- This panel closes a TV cabinet and carries a 50 kg television, at worst on a pedestal midway between two supports. It may sag 3 mm.
- Measure x from the middle of its length and y from the cabinet's front.
- Ends: the sides' inner faces are 1170 mm apart. Each has three 6 mm holes, 12 deep, at y = 50, 210 and 338, 7.5 mm below the cabinet's top.
- Below: two 15 mm dividers centred at x = ±207.5, with 6 mm holes, 20 deep, in their upper ends at the same y.
- Rear: a 4 mm back with its front face at y = 388, reaching 6.5 mm up into this panel.
- Front: 1 mm edging brings it to y = 0. The case is 400 deep.
- Two door catches hang below, each on two 3 mm wood screws at |x| = 241 and 273, y = 27.5, reaching 10 mm in. Each catch pulls 20 N.
- The upper face is in full view. Yearly need: 2,000.

The pedestal settles the thickness. On a 400 mm span, 500 N gives 50,000 Nmm. A 15 mm panel 399 deep has a section modulus of 14,960 mm³, so the stress is 3.3 MPa. With E = 3000 MPa the first sag is 1.98 mm as a lone span. The panel runs on over both dividers, where a moment of 15,500 Nmm takes off 0.92 mm and leaves 1.06 mm. Over a door the span is only 370 mm, but the panel runs on at one end only. There a moment of 17,900 Nmm takes 0.454 mm off 1.567 mm and leaves 1.11 mm, the worst of the three bays.

The television stands there for years, and MDF creeps to about 3.25 times its first sag. Bare board would end at 3.62 mm, which is too much. The two 0.5 mm veneers, with E = 12,000 MPa along the grain, make the panel 1.56 times as stiff, so it ends at 2.3 mm. Their grain must therefore run along the panel's length.

Beech-veneered MDF gives a flat, pale face that needs only edging and lacquer. All the machining is on the underside and the ends, so nothing breaks the visible face. The dowel holes for the dividers and the catch pilots stop at 12 mm and leave 3 mm above them.

The end holes are 20 deep: a 30 mm dowel with 11.5 mm in the side leaves 1.5 mm there for glue. A groove 4.4 wide and 7 deep takes the back with 0.5 mm to spare above it. It is routed from the inner face in one setting, then bored at both ends on a jig.

CAD program (CadQuery, mm):

```python
"""Top, drawn upside down: the visible face is at z = 0 and the underside at z = 15."""

import cadquery as cq

BOTH = (-1, 1)
FROM_FRONT = (True, False, False)
WIDTH = 1200
DEPTH = 400
BOARD = 15  # MDF, bought with 0.5 beech veneer on both faces
OPEN_BAY_W = 400
INNER_W = WIDTH - 2 * BOARD
DOOR_BAY_W = (INNER_W - OPEN_BAY_W) / 2 - BOARD
DOOR_BAY_X = (INNER_W - DOOR_BAY_W) / 2
DIVIDER_X = (OPEN_BAY_W + BOARD) / 2
LIPPING = 1
BACK_Y = 388
BACK_GROOVE_W = 4.4
BACK_GROOVE_DEPTH = 7
DOWEL_D = 6
DOWEL_YS = (50, 210, 338)
DOWEL_FACE_DEPTH = 12
DOWEL_EDGE_DEPTH = 20
SMALL_PILOT_D = 2
PILOT_DEPTH = 12
DOOR_GAP = 2
DOOR_W = DOOR_BAY_W - 2 * DOOR_GAP
FACING_T = 3
DOOR_T = BOARD + FACING_T
CATCH_DEPTH = 16
CATCH_SCREW_PITCH = 32
CATCH_INSET = 40
STRIKE_T = 1.5
CATCH_XS = [side * (DOOR_BAY_X - DOOR_W / 2 + CATCH_INSET) for side in BOTH]
CATCH_Y = DOOR_T + STRIKE_T + CATCH_DEPTH / 2
DIVIDER_DOWELS = [(side * DIVIDER_X, y) for side in BOTH for y in DOWEL_YS]
CATCH_PILOTS = [(x + side * CATCH_SCREW_PITCH / 2, CATCH_Y) for x in CATCH_XS for side in BOTH]


def bore(piece, points, z, diameter, depth):
    """Holes into the face at height z of the piece being built."""
    holes = (
        cq.Workplane("XY", origin=(0, 0, z))
        .pushPoints(points)
        .circle(diameter / 2)
        .extrude(-depth)
    )
    return piece.cut(holes)


def bore_edges(piece, places, diameter, depth):
    """Holes into the edges of the piece being built."""
    for at, out in places:
        plane = cq.Plane(origin=at, normal=out)
        piece = piece.cut(cq.Workplane(plane).circle(diameter / 2).extrude(-depth))
    return piece


def edge_dowels(length):
    """Place and direction of the dowel holes in both ends of a panel."""
    return [((side * length / 2, y, BOARD / 2), (side, 0, 0)) for side in BOTH for y in DOWEL_YS]


def case_panel(length):
    """An outer panel, with the groove for the back."""
    groove = cq.Workplane("XY", origin=(0, BACK_Y, BOARD - BACK_GROOVE_DEPTH)).box(
        length, BACK_GROOVE_W, BACK_GROOVE_DEPTH, centered=FROM_FRONT
    )
    return (
        cq.Workplane("XY", origin=(0, LIPPING, 0))
        .box(length, DEPTH - LIPPING, BOARD, centered=FROM_FRONT)
        .cut(groove)
    )


def long_panel():
    """What top and bottom share: dowel holes for the sides and the dividers."""
    panel = case_panel(INNER_W)
    panel = bore_edges(panel, edge_dowels(INNER_W), DOWEL_D, DOWEL_EDGE_DEPTH)
    return bore(panel, DIVIDER_DOWELS, BOARD, DOWEL_D, DOWEL_FACE_DEPTH)


top = bore(long_panel(), CATCH_PILOTS, BOARD, SMALL_PILOT_D, PILOT_DEPTH)

result = top
```
